Please seal the joint between a robot vacuum's fan and the suction duct above it.

Take the fan's axis and its top face as datum.

- Fan: flat top, inlet 28 diameter. It stands on rubber grommets, so it shivers and can shift by a few tenths.
- Duct: flat floor 3.0 above the fan, with a 30 diameter hole on the same axis. The floor ends in a half-round of 20.6 radius on one side. The duct is screwed down after the fan is in place.

Suction is up to 1,200 Pa, with fine dust that has passed the filter. The duct must not hear the fan, and the seal must not push the fan down on its grommets by more than a few newtons. One per robot, 100,000 a year.

The seal has to close a gap that moves and still pass on little vibration, so it is soft foam, die-cut as a ring. A stiff rubber ring would bridge the grommets and carry the fan's noise into the duct.

It is 4.5 mm thick when free and squeezed to 3 mm, a third of its thickness. If the fan sinks by a few tenths, the foam still presses.

The bore is 30 mm, equal to the duct's hole and wider than the fan's 28 mm inlet, so no foam hangs into the air stream. The outside is 41 mm, just within the duct's rounded end. The sealing band is therefore 5.5 mm wide.

Its area is π/4 × (41² − 30²) = 613 mm². For a soft foam that presses with about 5 kPa, that is some 3 N on the fan. Glue on the fan's face holds the ring while the duct comes down.

The model, in build123d:

```python
"""Fan gasket. Between fan and duct, squeezed from 4.5 to 3."""

from math import radians, tan
from build123d import *

RIB_DRAFT = 0.6
FAN_INLET = 30
ADD = Mode.ADD
CUT = Mode.SUBTRACT
ON_FLOOR = (Align.CENTER, Align.CENTER, Align.MIN)


def pegs(places, d, z0, z1, draft=RIB_DRAFT, mode=ADD):
    """Round posts or holes, d across at their tip z1 and wider at z0."""
    tip, root = d / 2, d / 2 + abs(z1 - z0) * tan(radians(draft))
    with Locations([(x, y, min(z0, z1)) for x, y in places]):
        if draft:
            Cone(*((root, tip) if z1 > z0 else (tip, root)), abs(z1 - z0), align=ON_FLOOR, mode=mode)
        else:
            Cylinder(tip, abs(z1 - z0), align=ON_FLOOR, mode=mode)


def holes(places, d, z0, z1, lead=0):
    """Pin holes from z0 to z1, with a lead-in at z0."""
    pegs(places, d, z0, z1, 0, CUT)
    if lead:
        pegs(places, d - 0.2, z0, z0 + (lead + 0.1) * (1 if z1 > z0 else -1), 45, CUT)


O = [(0, 0)]
inner = FAN_INLET
outer = FAN_INLET + 11
thickness = 4.5

with BuildPart() as ring:
    pegs(O, outer, 0, thickness, 0)
    holes(O, inner, 0, thickness)

result = ring.part
```
